A welding robot stands on a steel pedestal, and this plate joins the pedestal's column to the floor. Datum: centre of the plate.

- Column: square steel tube, 260 mm outside, 8 mm wall, 16 mm corner radius, centred and upright on the plate.
- Floor: four M20 studs at (±150, ±150) mm, 75 mm proud. Each takes a 3 mm washer 37 mm across and two nuts 18 mm high.
- The concrete pad is 450 mm square.
- Load: 267 kg standing, and an overturning moment of 3,200 N m, in any direction, when the arm brakes hard.
- Nuts must be reachable with a spanner from outside the column.
- Indoors, with spatter and dust. 400 a year.

The moment is worst along a diagonal, where one stud takes the pull: 3,200 / 0.42 ≈ 7.6 kN. Each stud lies 35 mm from the column's rounded corner, so a strip about 70 mm wide bends there. At 15 mm thickness the stress is 7,600 × 35 / (70 × 15² / 6) ≈ 101 MPa, which mild steel S235 bears, and S235 welds well to the column.

The plate is 400 mm square. It leaves 25 mm of pad all round and carries the washers fully. Holes of 22 mm give the studs 2 mm of play for setting. Between washer and column corner, 16 mm stays free for the weld.

A laser cuts outline and stud holes in one go, so no tool is needed. Four 6.6 mm holes hold the plate while its edges are chamfered by 0.5 mm on both sides; they lie inside the column and vanish from view. After welding, the pedestal is painted.

CAD program (CadQuery, mm):

```python
"""Foot plate. The origin is the centre of its underside, on the floor; z points up."""

import cadquery as cq

LEAD = 0.5
CLEAR = {3: 3.4, 4: 4.5, 5: 5.5, 6: 6.6, 8: 9, 10: 11, 12: 13.5, 16: 18.5, 20: 22}

PLATE = 400
PLATE_T = 15
FOOT_PITCH = 300

blank = (
    cq.Workplane("XY")
    .box(PLATE, PLATE, PLATE_T, centered=(True, True, False))
    .edges("|Z")
    .fillet(3)
    .faces("|Z")
    .edges()
    .chamfer(LEAD)  # the edge of a plate, broken by LEAD
)

result = (
    blank
    .faces(">Z")
    .workplane(origin=(0, 0, PLATE_T))
    .rarray(FOOT_PITCH, FOOT_PITCH, 2, 2)
    .hole(CLEAR[20])
    .faces(">Z")
    .workplane(origin=(0, 0, PLATE_T))
    .polarArray(100, 45, 360, 4)
    .hole(CLEAR[6])  # fixture holes, inside the column
)
```
